This fixed arm carries a drone's camera head on one side. Datum: the pitch axis and the arm's outer face, depths inward.

- Top: flat seat 23.5 mm above the axis; M3 screw at depth 5, 2 mm pin at depth 8 and 4.5 mm forward.
- Two 7 × 14 × 5 mm bearings carry the 60 g head, centred near depth 30, at up to 3.5 g. They are bonded in, with a 3.4 mm sleeve between their outer rings.
- The head's hollow 7 mm shaft ends at depth 2.5, with a circlip on it from depth 3.3 to 4.1.
- Motor stator: 16 mm bore, 4 mm long, from depth 12.8. A 33 mm cup turns round it from depth 11.4.
- Sensor module, 9 × 4.6 × 1 mm, facing the cup 11.8 mm below the axis.
- A 2 mm stop pin, 14.5 mm from the axis, 16° forward of upright.
- Six leads, with plugs up to 4.8 × 1.6 mm, come from motor, sensor and hollow shaft. They leave behind the post, under a flat cover.
- 500 a year.

Two bearings beside the motor would make the arm thick, so one of them goes inside it. A tube stands on the 11 mm body, with the stator glued outside. One 14.02 mm bore through body and tube takes both bearings, and leaves the tube a wall of about 1 mm. The bore is cut in one pass from the outer side against a 0.5 mm lip, so the bearings line up.

Their centres lie 8.4 mm apart, at depths 7.3 and 15.7. At 3.5 g the head pulls 2.1 N, 14.3 mm beyond the nearer one, which then carries about 5.6 N.

The body is a 31 mm disc with a 15 mm post. Under the cover, a 25 mm pocket and a curved channel 5.5 mm wide take the leads. Two slots of 6 × 2.8 mm let the motor and sensor plugs through.

It is milled from 6061. The pin and screw holes are made in a jig, and tumbling rounds the edges that the leads pass.

CAD program (CadQuery, mm):

```python
"""Gimbal arm. z runs along the pitch axis, inward from the outer face; y is up and x aft."""

from math import cos, radians, sin
import cadquery as cq

LEG_H = 51.5
ARM_T = 7.5
PLATE_T = 2.5
STANDOFF_H = 32
ARM_TOP = LEG_H + ARM_T
FLOOR_Z = ARM_TOP + PLATE_T
ROOF_Z = FLOOR_Z + STANDOFF_H
DECK_Z = ROOF_Z + PLATE_T
BOND = 0.04
LEAD = 0.3
DAMPER_H = 3.5
NOSE_Z = DECK_Z + DAMPER_H
STRAP_T = 2.5
PITCH_Z = 73.5
GIMBAL_ARM_T = 11
GIMBAL_R = 15.5
POST_W = 15
POST_H = NOSE_Z - STRAP_T - PITCH_Z
POST_SCREW_Z, POST_THREAD, POST_DOWEL, DOWEL_DEPTH = 5, 6.5, (-4.5, 8), 4.5
DOWEL_L = 6
DOWEL_SEAT = 1.98
BEARING_D = 14
POCKET_D, POCKET_H, LIP_Z, LIP_D, PITCH_BOSS, PITCH_TUBE_D = 25, 4.8, 18.2, 12.5, 18.7, 16
SEAT_D = BEARING_D + 0.02
PITCH_STATOR_Z = 12.8
PITCH_SHOULDER_D = 17.8
HALL_AT = (0, -11.8)
HALL_SIZE = (9, 4.6, 1)
LEAD_SLOT, LEAD_SLOT_R, MOTOR_SLOT_ANGLE, HALL_SLOT_ANGLE = (6, 2.8), 10.6, 180, 270
CHANNEL_W, CHANNEL_H, CHANNEL_TURN, CHANNEL_R = 5.5, 2.5, (POST_W / 2, 13), 2.5
STOP_R = 14.5
STOP_ANGLE = 106
STOP_PROUD = 1.2
STOP_PIN = (STOP_R * cos(radians(STOP_ANGLE)), STOP_R * sin(radians(STOP_ANGLE)))


def tapped(d, pitch, depth):
    """The room of a blind tapped hole below z = 0: the thread, then the tap drill's bore."""
    thread = cq.Workplane("XY").circle(d / 2).extrude(-depth)
    bore = cq.Workplane("XY").circle((d - pitch) / 2).extrude(-(depth + 3 * pitch))
    return thread.union(bore)


def keyhole():
    """The gimbal arm seen along the pitch axis."""
    post = cq.Workplane("XY").center(0, POST_H / 2).rect(POST_W, POST_H).extrude(GIMBAL_ARM_T)
    return (
        cq.Workplane("XY")
        .circle(GIMBAL_R)
        .extrude(GIMBAL_ARM_T)
        .union(post)
        .edges("|Z")
        .edges(cq.selectors.BoxSelector((-POST_W, 1, 0), (POST_W, POST_H - 1, GIMBAL_ARM_T)))
        .fillet(3.5)
    )


# Stator tube, and one bore for both bearings
arm = (
    keyhole()
    .union(cq.Workplane("XY").circle(PITCH_SHOULDER_D / 2).extrude(PITCH_STATOR_Z))
    .union(cq.Workplane("XY").circle(PITCH_TUBE_D / 2 - BOND / 2).extrude(PITCH_BOSS))
    .faces(">Z")
    .edges()
    .chamfer(LEAD)
)
bore = (
    cq.Workplane("XZ")
    .polyline(
        [
            (0, 0),
            (POCKET_D / 2, 0),
            (POCKET_D / 2, POCKET_H),
            (SEAT_D / 2 + LEAD, POCKET_H),
            (SEAT_D / 2, POCKET_H + LEAD),
            (SEAT_D / 2, LIP_Z),
            (LIP_D / 2, LIP_Z),
            (LIP_D / 2, PITCH_BOSS),
            (0, PITCH_BOSS),
        ]
    )
    .close()
    .revolve(360, (0, 0), (0, 1))
)
arm = arm.cut(bore)

# Under the cover: room for the circlip and the leads, their way out behind the post, and two slots to the motor
turn_x, turn_y = CHANNEL_TURN
outer_r = CHANNEL_R + CHANNEL_W
diagonal = sin(radians(45))
channel = (
    cq.Workplane("XY")
    .moveTo(turn_x - outer_r, turn_y - 4)
    .lineTo(turn_x - outer_r, turn_y)
    .threePointArc(
        (turn_x - outer_r * diagonal, turn_y + outer_r * diagonal),
        (turn_x, turn_y + outer_r),
    )
    .lineTo(turn_x, turn_y + CHANNEL_R)
    .threePointArc(
        (turn_x - CHANNEL_R * diagonal, turn_y + CHANNEL_R * diagonal),
        (turn_x - CHANNEL_R, turn_y),
    )
    .lineTo(turn_x - CHANNEL_R, turn_y - 4)
    .close()
    .extrude(CHANNEL_H)
)
slots = (
    cq.Workplane("XY")
    .polarArray(LEAD_SLOT_R, MOTOR_SLOT_ANGLE, HALL_SLOT_ANGLE - MOTOR_SLOT_ANGLE, 2)
    .slot2D(*LEAD_SLOT, 90)
    .extrude(GIMBAL_ARM_T)
)
arm = arm.cut(channel).cut(slots)

stop_hole = (
    cq.Workplane("XY", origin=(*STOP_PIN, GIMBAL_ARM_T))
    .circle(DOWEL_SEAT / 2)
    .extrude(-(DOWEL_L - STOP_PROUD))
)
hall_pocket = (
    cq.Workplane("XY", origin=(*HALL_AT, GIMBAL_ARM_T))
    .rect(HALL_SIZE[0] + 0.4, HALL_SIZE[1] + 0.4)
    .extrude(-HALL_SIZE[2])
    .edges("|Z")
    .fillet(1.3)
)
post_screw = (
    tapped(3, 0.5, POST_THREAD)
    .rotate((0, 0, 0), (1, 0, 0), -90)
    .translate((0, POST_H, POST_SCREW_Z))
)
post_dowel = (
    cq.Workplane("XZ", origin=(POST_DOWEL[0], POST_H, POST_DOWEL[1]))
    .circle(DOWEL_SEAT / 2)
    .extrude(DOWEL_DEPTH)
)

result = arm.cut(stop_hole).cut(hall_pocket).cut(post_screw).cut(post_dowel)
```
